This cover encloses the tank and wiring of a disinfection robot from base to waist and sheds wet run-off. Heights are from the floor, radii from the upright middle axis. Its foot lands at 216 mm on a foam-topped ring, a square of 457 mm with 168.5 mm corners. From 290 to 385 mm, cables inside reach a radius of 185 mm; higher up they lie further in. At the top a round band, 182 mm in radius at 600 mm, slips in with 1.6 mm foam round it. A laser scanner, 131 mm ahead of the middle axis, looks ahead over 170° at 507.5 mm, and two stair sensors, 16° to each side of straight ahead, look 40° down, their beams leaving the body at 501 mm. All three need a free view; the rear should stay covered to about 630 mm. In front are two camera eyes of 9 mm, 22 mm apart at 482 mm, which look 25° down, and a light bar from 307 to 404 mm. Behind are an air duct (52 mm wide, 76 mm to the robot's left of centre, 475 to 576 mm) and speakers, whose grille is backed by a water-repellent membrane. A 40 mm filler crosses the robot's right flank, 29° toward the rear, at 564 mm, rising 45°. Yearly: 300.

At 300 a year a cover over 400 mm high calls for a cheap tool, so I vacuum form it from ABS and rout the rest. That asks for a shape that narrows upward everywhere. The foot is a rounded square, 229 mm from the middle, which overhangs the ring by 0.5 mm. It flares into a round waist of about 191 mm at 400 mm and narrows by 1.2° above.

With a 3 mm wall the inside clears the cables, and at the top it squeezes the band's foam from 1.6 to 1.1 mm. Forming alone won't give that wall: the sheet stretches from 0.185 to about 0.65 m², 3.5 times its area, and unevenly, and where less than 2.5 mm is left the foam no longer touches. Even a 10 mm sheet leaves only 10 / 3.5 = 2.9 mm on average. So the sheet must be about 10 mm thick, formed in a hollow tool with a plug, and a 3 mm ABS strip, 15 mm wide, must be cemented inside along the waist line before the holes are cut. There the inside is routed to a 3 mm wall, whatever the forming has left. The waist line is routed in a curve: about 493 mm high in front, under the scanner's view, about 495 mm under the stair sensors' beams, just under 507 mm at both ends of the scanner's view, and 633 mm at the rear.

The camera's eyes get 12 mm holes, which leave room for a tilted camera. Five 9 mm holes light the bar. The rear grille is 112 holes of 9 mm, in one field for the duct and one for the speakers. The filler passes a 44 mm hole.

CAD program (build123d, mm):

```python
"""Lower shell."""

import functools
from math import atan, cos, degrees, exp, hypot, radians, sin, sqrt, tan
from build123d import *

CORNER_CENTRE = 60
RING_TOP = 216
SHELL_WALL = 3
WAIST_Z, WAIST_R, WAIST_DRAFT = 400, 190.5, 1.2
CROWN_Z, CROWN_R = 690, 2000  # above this height the barrel curves in
FLARE_HALF, FLARE_RUN, SQUARE_RUN = 229, 48, 72  # the flare and its squareness fall to about 37% over these heights
LOWER_EDGE = [(-200, 491), (-150, 504), (-100, 524), (-50, 548), (0, 574), (60, 602), (130, 625), (200, 634)]  # y, z
BOSS_Z = 482
DEPTH_EYES, DEPTH_EYE_D = (-11, 11), 9
LIGHT_HOLES = [319, 337, 355, 373, 391]
VENT_ANGLES, VENT_ROWS, VENT_D = [*range(-30, -17, 4), *range(-6, 31, 4)], range(484, 569, 12), 9  # rear grilles: the air duct's, and the speakers'
FILLER_ANGLE = 151
FILLER_R = 113
FILLER_LEAN = 45
FILLER_KNEE = 490
FILLER_WAY_D = 44
FRONT = Rot(90, 0, 0)
CUT, KEEP = Mode.SUBTRACT, Mode.INTERSECT
STANDING = (Align.CENTER, Align.CENTER, Align.MIN)


def polar(r, angle):
    return r * cos(radians(angle)), r * sin(radians(angle))


def upright(points, y, way=FRONT):
    return [Pos(x, y, z) * way for x, z in points]


def rod(d, z0, z1, places=((0, 0),), mode=Mode.ADD):
    with Locations(*places), Locations((0, 0, z0)):
        Cylinder(d / 2, z1 - z0, align=STANDING, mode=mode)


def bore(d, z0, z1, places=((0, 0),)):
    rod(d, z0, z1, places, CUT)


def hoop(points):
    return Face(Wire([Edge.make_spline([Vector(p) for p in points], periodic=True, parameters=list(range(len(points) + 1)))]))


def barrel_r(z):
    return WAIST_R - (z - WAIST_Z) * tan(radians(WAIST_DRAFT)) - max(z - CROWN_Z, 0) ** 2 / (2 * CROWN_R)


def flare_r(angle, z):
    """The lower shell's radius: the base's rounded square fades into the round waist."""
    a, rise = radians(abs((angle + 45) % 90 - 45)), z - RING_TOP
    along, across = CORNER_CENTRE * (cos(a) + sin(a)), CORNER_CENTRE * (cos(a) - sin(a))
    foot = FLARE_HALF / cos(a) if FLARE_HALF * tan(a) < CORNER_CENTRE else along + sqrt((FLARE_HALF - CORNER_CENTRE) ** 2 - across ** 2)
    flare = (FLARE_HALF - barrel_r(RING_TOP)) * exp(-rise / FLARE_RUN) + (foot - FLARE_HALF) * exp(-rise / SQUARE_RUN)
    return barrel_r(z) + flare * exp(-(rise / (WAIST_Z - RING_TOP)) ** 4)


@functools.cache
def flare_body(out=0, z0=RING_TOP - 4, z1=644):
    def point(angle, z):
        return (*polar(flare_r(angle, z) + out * hypot(1, flare_r(angle, z + 0.5) - flare_r(angle, z - 0.5)), angle), z)

    with BuildPart() as body:
        loft([hoop([point(angle, z0 + (z1 - z0) * (k / 13) ** 1.5) for angle in range(90, 450, 9)]) for k in range(14)])
    return body.part


def under(edge):
    """All that lies under a waist line."""
    with BuildPart() as body:
        with BuildSketch(Plane.YZ):
            with BuildLine():
                Spline(*edge)
                Polyline(edge[-1], (300, edge[-1][1]), (300, RING_TOP), (-300, RING_TOP), (-300, edge[0][1]), edge[0])
            make_face()
        extrude(amount=300, both=True)
    return body.part


def on_chest(z):
    return Pos(0, -barrel_r(z), z) * Rot(90 - degrees(atan(barrel_r(z - 0.5) - barrel_r(z + 0.5))), 0, 0)


KNEE = Rot(0, 0, FILLER_ANGLE) * Pos(FILLER_R, 0, FILLER_KNEE)
SPOUT = KNEE * Rot(0, FILLER_LEAN, 0)
FILLER_WAY = SPOUT * Pos(0, 0, (barrel_r(FILLER_KNEE) - SHELL_WALL - FILLER_R) / sin(radians(FILLER_LEAN)))
LOWER_HOLES = [(DEPTH_EYE_D + 3, upright([(x, BOSS_Z) for x in DEPTH_EYES], -barrel_r(BOSS_Z))),
               (VENT_D, [Pos(0, -flare_r(270, z), z) * FRONT for z in LIGHT_HOLES] + [Rot(0, 0, 180 + angle) * on_chest(z) for angle in VENT_ANGLES for z in VENT_ROWS])]


def pierce(holes):
    for d, places in holes:
        bore(d, -6, 3, places)


with BuildPart() as shell:
    add(flare_body())
    add(flare_body(-SHELL_WALL, RING_TOP - 6, 646), mode=CUT)
    add(under(LOWER_EDGE), mode=KEEP)
    pierce(LOWER_HOLES)
    bore(FILLER_WAY_D, -FILLER_WAY_D, FILLER_WAY_D, [FILLER_WAY])

result = shell.part
```
